The swinging arm of a sampling robot hangs from this shaft, and a capillary and a flat lead pass down through it; the capillary's fitting is 4.62 mm over its corners. Heights are from the face where the arm seats. Below it the arm has a hole of 8.05 mm, 2.5 mm deep; above, a recess Ø22.6 × 3 mm. Three M3 screws come up through the arm on a 7.75 mm radius at 30, 150 and 270°. A loose ring, bore 10.3 mm and 2 mm thick, rests at 3.6 mm. Bearings 8 × 16 × 5 mm occupy 7 to 12 and 28 to 33 mm, with a belt wheel of 8 mm bore and its shims between; the wheel's M3 set screw is at 15.5 mm, at -30°. The needle pushes up with 45 N, 100 mm from the axis, and the wheel gives 0.33 N m. 1,500 a year.

Everything here is round and shares one axis, so it is turned from 303 stainless, which cuts cleanly and needs no plating in the bore. The bore is 5.2 mm, enough for the fitting. Ø8 outside leaves a 1.4 mm wall. The needle's 45 N × 100 mm gives 4,500 N mm at the lower bearing, and with a section modulus of 41 mm³ that is 109 MPa, which the steel bears. A Ø22 flange, 3.6 mm thick, spreads the same moment over the arm and has the three M3 threads; a short Ø8 spigot below centres it. Above the flange a Ø10 hub carries the loose ring and ends at 7 mm as the bearing's shoulder. The set screw gets a flat 6 mm long and 0.5 mm deep, so it can't slip or raise a burr under the wheel.

CAD program (build123d, mm):

```python
"""Theta shaft. Its axis is z, and the face where the arm seats is at z = 144."""

import math
from build123d import *

WALL = 2.5
PULLEY_HUB = 6
SEAT_DEPTH = 5


def polar(radius, angle, about=(0, 0)):
    return about[0] + radius * math.cos(math.radians(angle)), about[1] + radius * math.sin(math.radians(angle))


THETA_PULLEY, THETA_BEARINGS = 156.5, (151, 172)
ARM_SEAT = 144
ARM_FLANGE = 22
SHAFT_BORE = 5.2
ARM_SCREWS = [polar(7.75, angle) for angle in (30, 150, 270)]
STOP_Z = 147.6


def rect(left, right, low, high, radius=0):
    with BuildSketch() as sketch:
        with Locations(((left + right) / 2, (low + high) / 2)):
            RectangleRounded(abs(right - left), abs(high - low), radius) if radius else Rectangle(abs(right - left), abs(high - low))
    return sketch.sketch


def discs(diameter, points=((0, 0),)):
    with BuildSketch() as sketch:
        with Locations(*points):
            Circle(diameter / 2)
    return sketch.sketch


def outline(*corners):
    """A polygon; a third number rounds that corner."""
    points = [corner[:2] for corner in corners]
    turning = sum(a[0] * b[1] - a[1] * b[0] for a, b in zip(points, points[1:] + points[:1]))
    with BuildSketch() as sketch:
        Polygon(*(points if turning > 0 else points[::-1]), align=None)
        for corner in corners:
            if len(corner) == 3:
                fillet(sketch.vertices().sort_by_distance((*corner[:2], 0))[0], corner[2])
    return sketch.sketch


def prism(sketch, start, end, draft=0, along="z"):
    """A sketch drawn along x, y or z, whose own axes are the other two; with draft it narrows toward its end."""
    plane = {"x": Plane.YZ.offset(start), "y": Plane.XZ.offset(-start), "z": Plane.XY.offset(start)}[along]
    way = Vector(*((end - start) * (axis == along) for axis in "xyz"))
    solids = []
    for face in sketch.faces():
        if draft:
            small = face.outer_wire().offset_2d(-abs(end - start) * math.tan(math.radians(draft)), kind=Kind.INTERSECTION)
            solids.append(Solid.make_loft([plane * face.outer_wire(), Pos(way) * (plane * small)], ruled=True))
        else:
            solids.append(Solid.extrude(plane * face, way))
    return solids


def pocket(sketch, start, end, draft=0, along="z"):
    add(prism(sketch, start, end, draft, along), mode=Mode.SUBTRACT)


def turned(*profile, mode=Mode.ADD, at=Location()):
    """Revolves corners given as diameter and height about z."""
    add(at * Solid.revolve(Plane.XZ * outline(*[(d / 2, z) for d, z in profile]).face(), 360, Axis.Z), mode=mode)


SHAFT_TOP = THETA_BEARINGS[1] + SEAT_DEPTH
THETA_SHAFT = [(7, ARM_SEAT - WALL), (8, ARM_SEAT - 2), (8, ARM_SEAT), (ARM_FLANGE, ARM_SEAT), (ARM_FLANGE, STOP_Z), (10, STOP_Z), (10, THETA_BEARINGS[0]), (8, THETA_BEARINGS[0]), (8, SHAFT_TOP - 0.5), (7, SHAFT_TOP)]
SHAFT_FLAT, SHAFT_CLOCK = (3.5, THETA_PULLEY, THETA_PULLEY + PULLEY_HUB), 60

with BuildPart() as shaft:
    turned((SHAFT_BORE, ARM_SEAT - WALL), *THETA_SHAFT, (SHAFT_BORE, SHAFT_TOP))
    pocket(discs(3, ARM_SCREWS), ARM_SEAT, STOP_Z)
    pocket(Rot(0, 0, SHAFT_CLOCK) * rect(-5, 5, -5, -SHAFT_FLAT[0]), *SHAFT_FLAT[1:])

result = shaft.part
```
